Air from a 60 mm fan must be kept among the cooling fins of a servo drive, and fingers kept off the hot metal. With depth from the drive's front, distance from its right side and height from its floor, the cover closes against a plate at 57 from the right, 252 high, between end walls at depths 28.5 and 175.5; the plate's top edge is 2.9 mm lower at depths 28.5 to 44 and 125 to 140, so that the cover's roof can lap over it there; eleven fins, 3 mm thick and 10 apart from depth 37, reach 89 from the right and stand from 24 to 226 high. The fan sits below them at depths 42 to 102, 5 to 20 high, and also reaches 89; behind them a braking resistor, whose cut-out opens at 150 °C, takes up depths 143 to 171 and reaches 76. Barbs 2 mm high on the plate's top and bottom edges, at depths 35.2 to 38.8 and 131.2 to 134.8, catch at 60 from the right, and an M5 screw with a 10 mm washer, 96.5 from the right and 9.5 up on the rear wall, needs a straight way in from the front; 10,000 a year, in cabinet air up to 45 °C.

Four barbs already wait on the plate, so the cover snaps on without screws. It is a shallow channel of flame-retardant PC-ABS with 2.2 mm walls, moulded in the direction in which it is pushed on, with slides for the slots in roof and floor.

Its outer face lies 92 mm from the right. That leaves 0.8 mm over the fin tips, so little air slips past them, and keeps the side just clear of the M5 screw's 8.5 mm head. The washer is wider, so the rear edge has a notch for it, 12 mm high and reaching 7.5 mm forward from the rear wall. Ahead of the notch the washer overlaps the side by 0.5 mm, so the cover as drawn misses the need for a straight way in. A groove 0.7 mm deep and 12 mm high must be added along the outer face, from the front edge to the notch; it clears the washer by 0.2 mm and leaves 1.5 mm of wall.

Nineteen slots, 3 mm wide at 7 mm pitch, open roof and floor over the fins and, with the last four, over the braking resistor. The side passes 13.8 mm from the resistor's cut-out; how warm the plastic gets there is still to be measured. Short T-shaped ribs inside stand at both ends of the first and last fin with about 0.3 mm of play. They stop the cover from shifting up or down, which could otherwise lift one row of windows off its barbs.

The part in FreeCAD (millimetres):

```python
"""Fin cover."""

import math

import FreeCAD as App
import Part
from FreeCAD import Vector

DEPTH = 180
HEIGHT = 252
WALL, GAP = 2.2, 0.2
PLATE_FROM, PLATE_TO, PLATE_FRONT, END_WALL = 53, 57, 24, 4.5
FIN_Z = (24, 226)
FIN_X = range(37, 138, 10)
EAR_HOLES = ((6, 245.5), (96.5, 9.5))
EAR_ROOM = (7.5, 12)  # the fin cover's notch for the lower screw and its washer
COVER_LAPS = ((28.5, 44), (125, 140))
COVER_BARBS, COVER_CATCH = ((35, 39), (131, 135)), 60
BARB_WINDOW = 3.5
STAY_W, STAY_T, STAY_H = 8, 1.3, 6  # ribs in the fin cover that bear on the ends of the outer fins
COVER_SIDE, GRILLE_X, GRILLE_PITCH, GRILLE_W, GRILLES, GRILLE_Y = 92, 38, 7, 3, 19, (66, 88.5)


def extrusion(points, x, side, radius):
    """A (y, z) outline extruded over the span x, with its corners at y = side rounded."""
    corners = [Vector(x[0], y, z) for y, z in points]
    solid = Part.Face(Part.makePolygon(corners + corners[:1])).extrude(Vector(x[1] - x[0], 0, 0))
    edges = [e for e in solid.Edges if e.BoundBox.XLength > 1 and abs(e.CenterOfMass.y - side) < 0.001]
    return solid.makeFillet(radius, edges)


def slab(x, y, z):
    """A box over three spans."""
    return Part.makeBox(x[1] - x[0], y[1] - y[0], z[1] - z[0], Vector(x[0], y[0], z[0]))


def stay(x, y, z, draft=1.0):
    """A box over three spans that narrows by the draft from the first end of y to the second."""
    ends = []
    for at in y:
        less = abs(at - y[0]) * math.tan(math.radians(draft))
        corners = [
            Vector(x[0] + less, at, z[0] + less),
            Vector(x[1] - less, at, z[0] + less),
            Vector(x[1] - less, at, z[1] - less),
            Vector(x[0] + less, at, z[1] - less),
        ]
        ends.append(Part.makePolygon(corners + corners[:1]))
    return Part.makeLoft(ends, True, True)


BACK_FACE = DEPTH - END_WALL
SHELL_REAR = BACK_FACE - GAP
COVER_FRONT, COVER_RIM, COVER_LIP = PLATE_FRONT + END_WALL + GAP, PLATE_TO + GAP, PLATE_FROM + GAP


def channel(x, side, rim):
    """The room inside a shell: open toward the rim, with half a degree of draft on roof and floor."""
    root, lip = side - WALL, rim - 10
    thick = WALL + 0.25
    thin = thick - (root - lip) * math.tan(math.radians(0.55))
    return extrusion([(lip, thin), (root, thick), (root, HEIGHT - thick), (lip, HEIGHT - thin)], x, root, 1)


ROOF, FLOOR = (HEIGHT - 3, HEIGHT), (0, 3)


def make_fin_cover():
    cover = extrusion(
        [(COVER_LIP, 0), (COVER_SIDE, 0), (COVER_SIDE, HEIGHT), (COVER_LIP, HEIGHT)],
        (COVER_FRONT, SHELL_REAR), COVER_SIDE, 1.5)
    cover = cover.cut(channel((0, DEPTH + 20), COVER_SIDE, COVER_RIM))

    for x, z in (((0, DEPTH), FLOOR), ((COVER_LAPS[0][1] - GAP, COVER_LAPS[1][0] + GAP), ROOF), ((COVER_LAPS[1][1] - GAP, DEPTH), ROOF)):
        cover = cover.cut(slab(x, (COVER_LIP, COVER_RIM), z))

    inner, ear = COVER_SIDE - WALL, EAR_HOLES[1][1]
    cover = cover.cut(slab((BACK_FACE - EAR_ROOM[0], DEPTH), (inner - 1, COVER_SIDE), (ear - EAR_ROOM[1] / 2, ear + EAR_ROOM[1] / 2)))
    cover = cover.removeSplitter()

    for x in (FIN_X[0], FIN_X[-1]):
        for end, way in ((FIN_Z[0] + 0.3, -1), (FIN_Z[1] - 0.3, 1)):
            cover = cover.fuse(stay((x - STAY_W / 2, x + STAY_W / 2), (inner, inner - STAY_H), sorted((end, end + way * STAY_T))))
            cover = cover.fuse(stay((x - STAY_T / 2, x + STAY_T / 2), (inner, inner - STAY_H), sorted((end + way * STAY_T / 2, end + way * STAY_W))))
    cover = cover.removeSplitter()

    slots = []
    for k in range(GRILLES):
        x = GRILLE_X + k * GRILLE_PITCH
        slots.append(((x - GRILLE_W / 2, x + GRILLE_W / 2), GRILLE_Y))
    windows = [(x, (COVER_CATCH - 0.1, COVER_CATCH + BARB_WINDOW)) for x in COVER_BARBS]
    cover = cover.cut([slab(x, y, z) for z in (ROOF, FLOOR) for x, y in slots + windows])
    return cover.removeSplitter()


result = make_fin_cover()
Part.show(result)
```
